- Holds a robot's cable bundle where it leaves a hollow drive, so that twist stays between its clamps.
- Datum: the drive's rear face and its axis.
- Threads in that face: two M4, 16 mm apart, on a line 33 mm from the axis. One bracket in three stands in the robot's connector box instead, on two M4 threads at the same spacing.
- Beside the bracket: the drive's motor stands on the same face. Measured along the line of the threads, its flank is 17 mm from the axis.
- Clamp: a bought P-clip for a bundle of 20 or 21 mm, 12 mm wide, with one M4 screw 18 mm beside the bundle's centre. The clip's middle lies 52 mm behind the face. The bundle runs parallel to the axis, within 12 mm of it.
- Load: allow 50 N sideways while the cables are drawn in.
- There is no room for a spanner behind the clamp.
- Inside a closed housing; 180 a year.

An angle does the job: a 22 mm foot on the drive's face and a 60 mm leg along the bundle. It is laser-cut and bent from 3 mm S235, 30 mm wide, then zinc plated.

The clip's screw sits 9 mm to one side of the leg's middle, toward the motor. The clip then lies across the leg and brings the bundle back toward the axis. The leg ends 2 mm beyond the clip, so the clip is backed over its full width.

Nobody can hold a nut here, so the M4 hole is tapped in the leg; 3 mm gives four turns, enough for a clamp. A 50 N pull at the clip bends the leg to less than 60 MPa. The foot has plain clearance holes.

CAD program (FreeCAD, mm):

```python
"""Harness bracket. Its foot lies on the drive's face at z = 0, and its leg runs back along z. The drive's axis is at x = 0, y = -19, and the motor stands toward -x."""

import math
import FreeCAD as App
import Part
from FreeCAD import Vector

CLEAR = {3: 3.4, 4: 4.5, 5: 5.5, 6: 6.6, 8: 9, 10: 11, 12: 13}
bracket_t = 3
harness_bracket = dict(w=30, foot=22, leg=60, screws=(8, 14), aside=9, clamp=52)


def bent(x, foot, leg, t, r):
    """The section of a bent sheet at x, with inside radius r."""
    c = r + t  # both arcs of the bend are centred at y = z = c
    outer = c - c * math.sqrt(0.5)
    inner = c - r * math.sqrt(0.5)
    edges = [
        Part.LineSegment(Vector(x, 0, leg), Vector(x, 0, c)),
        Part.Arc(Vector(x, 0, c), Vector(x, outer, outer), Vector(x, c, 0)),
        Part.LineSegment(Vector(x, c, 0), Vector(x, foot, 0)),
        Part.LineSegment(Vector(x, foot, 0), Vector(x, foot, t)),
        Part.LineSegment(Vector(x, foot, t), Vector(x, c, t)),
        Part.Arc(Vector(x, c, t), Vector(x, inner, inner), Vector(x, t, c)),
        Part.LineSegment(Vector(x, t, c), Vector(x, t, leg)),
        Part.LineSegment(Vector(x, t, leg), Vector(x, 0, leg)),
    ]
    return Part.Face(Part.Wire([e.toShape() for e in edges]))


def bracket_screws(b):
    """The holes under a bracket's foot."""
    return [Vector(s * b["screws"][0], b["screws"][1], 0) for s in (-1, 1)]


b = harness_bracket

part = bent(-b["w"] / 2, b["foot"], b["leg"], bracket_t, bracket_t).extrude(Vector(b["w"], 0, 0))

holes = [Part.makeCylinder(CLEAR[4] / 2, bracket_t + 2, p - Vector(0, 0, 1)) for p in bracket_screws(b)]
# M4 tapped through the leg
holes.append(Part.makeCylinder(4 / 2, bracket_t + 2, Vector(-b["aside"], -1, b["clamp"]), Vector(0, 1, 0)))

result = part.cut(holes)
Part.show(result)
```
